Three hundred motors a year for model aircraft need a rear cover that centres the stator's carrier on the mount, lets cooling air out and holds the cable exit. Heights count forward from the carrier's rear face, 61 mm across, which lies on this piece. The carrier's 37.96 mm spigot reaches 3 mm back from there, and the mount's 37.94 mm pilot, 1.5 mm long, enters from behind. Four M5 screws pass through on a 48 mm circle at 45°, and two M4 screws enter the carrier on a 50 mm circle at 90° and 270°. Cables reach down to height 2.7 between radii 31 and 43, and to 4.2 out to radius 49. The coil heads in front of them reach down to height 8.2, out to radius 49.7. At 180° the cables leave through a holder 21 mm wide, seated at height 4.2, with two M3 screws 27 mm apart, 53.5 mm out. A turning ring of 118 mm diameter starts at height 10.5. Thrust of 260 N, a torque of 7.2 N m and up to 20 N m of tilting pass through the middle.

Spigot and pilot together fill 4.5 mm of the bore, so the web is 5 mm thick and they never touch. One 38 H8 bore centres both.

From the web the plate rises as a shallow dish under the cables to a 118 mm rim. The rim ends 1 mm short of the turning ring. Thrust and torque pass only through the clamped middle, so the dish can be mostly open: six vents, flared 20° a side, run out through its flank and leave spokes between them.

At 180° the rim has a gap of 21.4 mm. It lets the plate pass over cables that are already in place, and then takes the 21 mm holder. The M3 threads are tapped in the rim on either side.

I turn it from a sawn disc of 6061-T6 in two chuckings, then drill it and mill the vents from the rear. The M4 heads sink into countersinks, so the mount lies flat and traps them.

The model, in OpenSCAD:

```openscad
/* Back plate. z runs forward from its rear face; the carrier seats at z = 5, where the brief's heights start. */

$fn = 96;
eps = 0.01;

DRUM_D = 118;
EDGE = 0.3;
CLEARANCE_4 = 4.5;
CLEARANCE_5 = 5.5;
COUNTERSINK_4 = 9.2;
ARMS = 4;
ARM_ANGLE = 45;
MOUNT_SCREW_CIRCLE = 48;
BACK_H = 14.5;
BACK_WEB = 5;
BACK_BORE = 38;
BACK_FLAT_R = 31;
BACK_RIM_H = 2.2;
BACK_SHOULDER = [56, 6.7];  // radius and height at which the spokes turn into the rim
BACK_HOLLOW = [52, 8.8];  // radius of the room for the coil heads, and height of its floor there
BACK_SILL = 9.2;
VENTS = 6;
VENT_INNER_R = 31.5;
VENT_INNER_W = 20;
VENT_CORNER = 4.5;
BACK_SCREW_CIRCLE = 50;
BACK_SCREW_ANGLES = [90, 270];
LEAD_ANGLE = 180;
LEAD_CLAMP_R = 53.5;
SADDLE_W = 21;
RIM_GAP = SADDLE_W + 0.4;  // lets the back plate pass over the leads
LEAD_SCREW_SPAN = 27;
WINDOW_FLARE = 20;

// Points of a counterclockwise arc of radius r from start to end.
function arc(start, end, r, steps = 16) =
    let (
        chord = end - start,
        half = norm(chord) / 2,
        centre = (start + end) / 2 + [-chord.y, chord.x] / norm(chord) * sqrt(r * r - half * half),
        from = atan2(start.y - centre.y, start.x - centre.x),
        sweep = 2 * asin(half / r)
    )
    [for (i = [0 : steps]) centre + r * [cos(from + sweep * i / steps), sin(from + sweep * i / steps)]];

// Corners of an opening along +x whose sides flare outward.
function wedge(inner_r, inner_w, outer_r) =
    let (outer_w = inner_w + 2 * (outer_r - inner_r) * tan(WINDOW_FLARE))
    [[inner_r, -inner_w / 2], [outer_r, -outer_w / 2], [outer_r, outer_w / 2], [inner_r, inner_w / 2]];

// A ring of pockets that run out through the rim.
module openings(count, inner_r, inner_w, corner) {
    for (i = [0 : count - 1])
        rotate(i * 360 / count)
            offset(r = corner)
                offset(delta = -corner)
                    polygon(wedge(inner_r, inner_w, DRUM_D));
}

module through_hole(d) {
    translate([0, 0, -1])
        cylinder(h = BACK_H + 2, d = d);
}

// Countersunk from the rear face.
module countersunk_hole(d, head_d) {
    through_hole(d);
    translate([0, 0, -eps])
        cylinder(h = head_d / 2 + eps, r1 = head_d / 2 + eps, r2 = 0);
}

BACK_OUTSIDE = concat(
    [[BACK_FLAT_R, 0]],
    arc(BACK_SHOULDER - [2, 1.6], BACK_SHOULDER, 4),
    [[DRUM_D / 2, BACK_H - BACK_RIM_H], [DRUM_D / 2, BACK_H - EDGE], [DRUM_D / 2 - EDGE, BACK_H]]
);
BACK_INSIDE = [
    [BACK_HOLLOW[0], BACK_H], BACK_HOLLOW, [BACK_FLAT_R, BACK_WEB],
    [BACK_BORE / 2 + EDGE, BACK_WEB], [BACK_BORE / 2, BACK_WEB - EDGE],
    [BACK_BORE / 2, EDGE], [BACK_BORE / 2 + EDGE, 0]
];
LEAD_SCREW_SPOTS = [for (side = [-1, 1]) [-LEAD_CLAMP_R, side * LEAD_SCREW_SPAN / 2]];

difference() {
    rotate_extrude($fn = 360)
        polygon(concat(BACK_OUTSIDE, BACK_INSIDE));

    translate([0, 0, -1])
        linear_extrude(BACK_SILL + 1)
            openings(VENTS, VENT_INNER_R, VENT_INNER_W, VENT_CORNER);

    for (i = [0 : ARMS - 1])
        rotate(ARM_ANGLE + i * 360 / ARMS)
            translate([MOUNT_SCREW_CIRCLE / 2, 0])
                through_hole(CLEARANCE_5);

    for (a = BACK_SCREW_ANGLES)
        rotate(a)
            translate([BACK_SCREW_CIRCLE / 2, 0])
                countersunk_hole(CLEARANCE_4, COUNTERSINK_4);

    for (spot = LEAD_SCREW_SPOTS)
        translate(spot)
            through_hole(3);  // tapped M3

    rotate(LEAD_ANGLE)
        translate([LEAD_CLAMP_R - LEAD_CLAMP_R / 6, -RIM_GAP / 2, BACK_SILL - eps])
            cube([LEAD_CLAMP_R / 3, RIM_GAP, BACK_H]);
}
```
